This plate is the backbone of a robot's bag gripper. The robot's stand-off bolts on top, and two gripping sides hang below. Positions are from the plate's centre, in mm.

- Stand-off: 75 mm pilot, four M10 screws on a 112 mm circle at 45 degrees, and an 8 mm dowel at (46, 19).
- Each side hangs from two T-shaped nuts at x = ±77.5, with a 24.8 mm flange and an 11.8 mm tongue, 8 mm long. They are 74.8 mm long over the flange. Their centres slide from y = 105 to 211, and must not turn.
- Each side pulls down with 500 N, up to 250 mm from the centre.
- Hoses and leads pass within 50 mm of the long axis, from 90 mm outward.
- A hood screws to the edges with M6 at (±113, ±255) and (±140, ±77).
- Valves need M6 threads at (109, -133) and (109, -200), the junction block M4 at (-97, -118.5) and (-97, -152.5), the status light M4 at (106.5, ±117.5) and (120.5, ±117.5), and a lead clip M4 at (-100, 105).
- Only the light's lead passes elsewhere, through a 10 mm hole at (80, -30).
- Indoors, in dust; 100 a year.

The plate must be flat, hold threads and guide four sliding nuts, so I mill it from 19 mm 6061 tooling plate and anodise it. It measures 510 x 280 mm, which puts its edges at the hood's screws.

Each slot is 12 mm wide, with a recess 25 mm wide and 8 mm deep on top. The nut's flange bears on the remaining 11 mm, and the flanks stop it from turning. The 8 mm tongue stays above the underside, so the screws can clamp.

A bay 110 mm wide is cut into each end from y = 85, for hoses and leads. Two 85 mm strips remain. Leaving out the full width of the recesses, they have a section modulus of 120 x 19² / 6 = 7,220 mm³. The load gives 500 x 165 / 7,220 = 11 MPa there.

The 75 mm bore takes the pilot, and a blind hole holds the dowel. The edge threads lie 9 mm above the underside. Further M10 and M6 threads stay free.

The model, in build123d:

```python
"""Top plate."""

import math
from build123d import *

PIN_PRESS = 0.02
LEAD = 0.5                          # lead-in chamfers
PITCH = {3: 0.5, 4: 0.7, 5: 0.8, 6: 1, 8: 1.25, 10: 1.5}
CORE = {3: 2.5, 4: 3.3, 5: 4.2, 6: 5, 8: 6.8, 10: 8.5}
DOWEL_D = 8
DOWEL_L = 16
SLOT_X, SLOT_Y, SLOT_B, RECESS_B, RECESS_DEPTH = 77.5, (80, 236), 12, 25, 8
PLATE_B, PLATE_L, PLATE_T, PLATE_R, BAY_B, BAY_Y, BAY_R = 280, 510, 19, 10, 110, 85, 12
PLATE_BORE, PLATE_PCD = 75, 112
OPTION_HOLES = [(x, y) for x in (-109, 109) for y in (-200, -133, 133, 200)]
BLOCK_HOLES, SPARE_HOLES = [(-97, -152.5), (-97, -118.5)], [(-100, 105), (-115, 118)]
LEAD_HOLE, LEAD_HOLE_D = (80, -30), 10              # for the light's lead
EDGE_Z, EDGE_TAP, END_SCREW_X, SIDE_SCREW_Y, PICKER_PITCH = 9, 11, 113, 77, 35
FOOT_DOWEL = (46, 19)               # it clocks the foot on the top plate
LIGHT_X = 113.5
LIGHT_L = 210
BRACKET_SCREW = (7, 12.5)
LIGHT_HOLES = [(LIGHT_X + s * BRACKET_SCREW[0], t * (LIGHT_L / 2 + BRACKET_SCREW[1])) for s in (-1, 1) for t in (-1, 1)]
HIGH = (Align.CENTER, Align.CENTER, Align.MAX)


def level(z, points):
    return [(x, y, z) for x, y in points]


def circle_of(pcd, count, start=0):
    return [(pcd / 2 * math.cos(a), pcd / 2 * math.sin(a)) for a in (math.radians(start + 360 * i / count) for i in range(count))]


def bore(d, depth, lead=0):
    """A hole from the face inward, with its lead-in."""
    Cylinder(d / 2, depth, align=HIGH, mode=Mode.SUBTRACT)
    if lead:
        Cone(d / 2, d / 2 + lead, lead, align=HIGH, mode=Mode.SUBTRACT)


def drilled_depth(size, depth):
    return depth + 2 * PITCH[size]


def tap(size, depth, lead=0):
    """A blind coarse thread, and its core hole beyond."""
    bore(size, depth, lead)
    bore(CORE[size], drilled_depth(size, depth))


def rounded(corners):
    """A sketch through corners (x, y) or (x, y, radius)."""
    with BuildSketch() as sketch:
        with BuildLine():
            Polyline(*[c[:2] for c in corners], close=True)
        make_face()
        for x, y, radius in (c for c in corners if len(c) == 3):
            fillet(sketch.vertices().sort_by_distance((x, y, 0))[0], radius)
    face = sketch.face()
    return Sketch([face if face.normal_at().Z > 0 else -face])


def top_plate_outline():
    x, y, bay = PLATE_B / 2, PLATE_L / 2, BAY_B / 2
    end = [(x, y, PLATE_R), (bay, y, PLATE_R), (bay, BAY_Y, BAY_R), (-bay, BAY_Y, BAY_R), (-bay, y, PLATE_R), (-x, y, PLATE_R)]
    return rounded(end + [(-a, -b, r) for a, b, r in end])


def width_slots(breadth):
    with BuildSketch() as sketch:
        with GridLocations(2 * SLOT_X, sum(SLOT_Y), 2, 2):
            SlotCenterToCenter(SLOT_Y[1] - SLOT_Y[0], breadth, rotation=90)
    return sketch.sketch


def hood_screws(side):
    """Mouth and outward direction of the four screws of one hood half."""
    return [((s * END_SCREW_X, side * PLATE_L / 2, EDGE_Z), (0, side, 0)) for s in (-1, 1)] + \
           [((s * PLATE_B / 2, side * SIDE_SCREW_Y, EDGE_Z), (s, 0, 0)) for s in (-1, 1)]


def edge_holes():
    picker = [((s * PLATE_B / 2, i * PICKER_PITCH, EDGE_Z), (s, 0, 0)) for s in (-1, 1) for i in (-1, 0, 1)]
    return hood_screws(-1) + hood_screws(1) + picker


with BuildPart() as plate:
    extrude(top_plate_outline(), PLATE_T)
    extrude(width_slots(SLOT_B), PLATE_T, mode=Mode.SUBTRACT)
    extrude(Pos(Z=PLATE_T) * width_slots(RECESS_B), -RECESS_DEPTH, mode=Mode.SUBTRACT)
    with Locations((0, 0, PLATE_T)):
        bore(PLATE_BORE, PLATE_T, LEAD)
    for d, points in ((10, circle_of(PLATE_PCD, 8)), (6, OPTION_HOLES), (4, BLOCK_HOLES + SPARE_HOLES + LIGHT_HOLES), (LEAD_HOLE_D, [LEAD_HOLE])):
        with Locations(*level(PLATE_T, points)):
            bore(d, PLATE_T)
    with Locations((*FOOT_DOWEL, PLATE_T)):
        bore(DOWEL_D - PIN_PRESS, DOWEL_L / 2 + 0.5, LEAD)
    with Locations(*[Plane(p, z_dir=n) for p, n in edge_holes()]):
        tap(6, EDGE_TAP)

result = plate.part
```
